- Top or bottom member of the widest panel of a folding hearth screen; the panel is 620 mm wide overall.
- Joins two uprights of 12 mm square steel tube, 1 mm wall, 1.5 mm outer corner radius, their ends cut at 45 degrees.
- The four members are welded into a closed ring, which is later baked. Trapped air must get out.
- Along the inner side, measured from the fire face, run a 3 mm wire (3 to 6 mm) and the turned-up edge of a mesh (2.5 to 6.5 mm). Ornamental wires butt on that side at 0, 74.5, 149, 223.5 and 295 mm either way from the middle.
- The outer side shows at the top and stands on the hearth at the bottom; it must stay plain.
- Load: the whole screen, 50 N, lifted at mid-length.
- Quantity: 6,000 a year.

The mitres only close if the rail has the uprights' section, so it is sawn from the same S235 tube, 620 mm over the points, with 45 degree ends.

Lifting puts 50 x 608 / 4 = 7,600 N mm on a section modulus of about 140 mm³, or 55 MPa, which mild steel carries easily.

One 3 mm hole through the inner wall airs the ring. It sits on the tube's centreline, 4.5 to 7.5 mm from the fire face. The mesh edge covers most of it and leaves a 1 mm sliver open for the air. At 40 mm from one end it is 270 mm from the middle, clear of the wire tips at 223.5 and 295. It is drilled in a jig before welding, and the outer side stays unbroken.

CAD program (OpenSCAD, mm):

```openscad
// Centre rail, along z about its middle: its outer side toward +x, its fire face at y = -6.

$fn = 96;

CENTRE_W = 620;
TUBE = 12;
TUBE_WALL = 1;
TUBE_R = 1.5;
VENT_D = 3;
VENT_IN = 40;  // airs each welded frame, behind a retaining wire
length = CENTRE_W;
vented = true;
eps = 0.01;

module rounded_square(size, r) {
    offset(r = r)
        offset(delta = -r)
            square(size, center = true);
}

module tube() {
    linear_extrude(length + 2 * eps, center = true)
        difference() {
            rounded_square(TUBE, TUBE_R);
            rounded_square(TUBE - 2 * TUBE_WALL, TUBE_R - TUBE_WALL);
        }
}

// the welded corner is dressed blunt by hand, and drawn sharp
mid = (length - TUBE) / 2;

module mitres() {
    rotate([90, 0, 0])
        linear_extrude(2 * TUBE, center = true)
            polygon([
                [-TUBE, -mid + TUBE],
                [TUBE, -mid - TUBE],
                [TUBE, mid + TUBE],
                [-TUBE, mid - TUBE],
            ]);
}

module vent() {
    translate([0, 0, length / 2 - VENT_IN])
        rotate([0, -90, 0])
            cylinder(h = TUBE, d = VENT_D);
}

difference() {
    intersection() {
        tube();
        mitres();
    }
    if (vented) vent();
}
```
